Each wheel of a delivery robot has a bearing housing outside and a gear reducer inside. This part joins the two and fixes them to the chassis. Datum: wheel axis and the part's outer face.

- The housing has a 56 mm pilot, 4 long, on the outer face. The reducer has the same on the inner side.
- Four M5 screws on a 70 mm circle, on the vertical and horizontal centre lines, run from the housing into the reducer.
- The whole slides into a folded channel: walls 82 apart inside, floor 41 below the axis, inner bend radius 4. The walls have M5 holes 24 above and below the axis, 6 inboard of the outer face.
- At the front wheels the frame's floor lies 48 above the axis, with M6 screws 28 either side of it, also 6 inboard. At the rear wheels rubber buffers with M6 studs stand in the same places.
- Peak torque 75 N m. Step shock 1,370 N upward, 81 outboard of the outer face.
- Splash water and road salt.
- 160 a year.

Housing and reducer must share one axis, or the axle binds in the reducer. A plain 56 mm bore right through the plate takes both pilots, so a single cut aligns them. The plate is 12 mm thick: each pilot takes 4 mm and 4 mm stay free between them. The same thickness leaves 3 mm of metal on either side of the M6 threads in its top edge.

It is milled from 6061-T6 plate, which holds threads well. At 75 N m the four M5 screws on 35 mm radius carry 75/(4 x 0.035) = 536 N each.

The plate is 81 mm wide, which leaves 0.5 mm a side for shims, since a bent channel's width scatters. Its lower corners are bevelled by 6 mm to clear the channel's bends. The edges take M5 threads 9.5 mm deep and M6 threads 13.5 mm deep; they end short of each other and of the bore. A jig guides this edge tapping, and anodising keeps off the salt.

The model, in build123d:

```python
"""Drive bracket. The origin lies on the wheel axis, in the outer face; z points outboard and y up."""

import math
from build123d import *

SIDES = (1, -1)
THREAD_PITCH = {3: 0.5, 4: 0.7, 5: 0.8, 6: 1.0, 8: 1.25, 10: 1.5}
CLEAR = {3: 3.4, 4: 4.5, 5: 5.5, 6: 6.6, 8: 9, 10: 11}
BRACKET_HALF = 40.5
BRACKET_T = 12
BRACKET_TOP = 48
PILOT_D = 56
BOLT_R = 35
BRACKET_SIDE_HOLES, BRACKET_TOP_HOLES = (-24, 24), (-28, 28)
X, Y, Z = Vector(1, 0, 0), Vector(0, 1, 0), Vector(0, 0, 1)
FOOT = (Align.CENTER, Align.CENTER, Align.MIN)
CUT = Mode.SUBTRACT


def level(z):
    """Sketch plane (x, y); grows along z, outboard."""
    return Plane.XY.offset(z)


def facing(at, normal, x_dir=None):
    return Location(Plane(at, x_dir=x_dir, z_dir=normal))


def polar(r, angle, *z):
    return (r * math.cos(math.radians(angle)), r * math.sin(math.radians(angle)), *z)


def circle_of(r, count, z, start=0):
    return [polar(r, start + 360 * k / count, z) for k in range(count)]


def both_sides(points):
    """A half outline, and its mirror image back to the start."""
    return [*points, *[(-p[0], *p[1:]) for p in points[::-1]]]


def outline(plane, points):
    """A polygon; a third number rounds that corner."""
    with BuildSketch(plane) as sketch:
        with BuildLine():
            FilletPolyline(*[p[:2] for p in points], radius=[p[2] if len(p) > 2 else 0 for p in points], close=True)
        make_face()
    return sketch.sketch


def slab(plane, points, depth, mode=Mode.ADD):
    extrude(outline(plane, points), depth, dir=plane.z_dir, mode=mode)


def peg(spots, way, d, length, mode=Mode.ADD):
    with Locations(*[facing(p, way) for p in spots]):
        Cylinder(d / 2, length, align=FOOT, mode=mode)


def drill(spots, way, d, depth):
    peg(spots, way, d, depth, CUT)


def tap(spots, way, m, depth):
    """A blind thread, drilled three pitches deeper."""
    core = m - THREAD_PITCH[m]
    drill(spots, way, m, depth)
    drill(spots, way, core, depth + 3 * THREAD_PITCH[m])
    with Locations(*[facing(Vector(p) + Vector(way) * (depth + 3 * THREAD_PITCH[m]), way) for p in spots]):
        Cone(core / 2, 0, 0.3 * core, align=FOOT, mode=CUT)


FLANGE_BOLTS = circle_of(BOLT_R, 4, 0)
BRACKET = both_sides([(BRACKET_HALF - 6, -BRACKET_HALF), (BRACKET_HALF, 6 - BRACKET_HALF), (BRACKET_HALF, BRACKET_TOP)])
BRACKET_SIDE_THREAD, BRACKET_TOP_THREAD = 9.5, 13.5

middle = -BRACKET_T / 2
with BuildPart() as bracket:
    slab(level(-BRACKET_T), BRACKET, BRACKET_T)
    drill([(0, 0, 0)], -Z, PILOT_D, BRACKET_T)
    drill(FLANGE_BOLTS, -Z, CLEAR[5], BRACKET_T)
    for s in SIDES:
        tap([(s * BRACKET_HALF, y, middle) for y in BRACKET_SIDE_HOLES], -s * X, 5, BRACKET_SIDE_THREAD)
    tap([(x, BRACKET_TOP, middle) for x in BRACKET_TOP_HOLES], -Y, 6, BRACKET_TOP_THREAD)

result = bracket.part
```
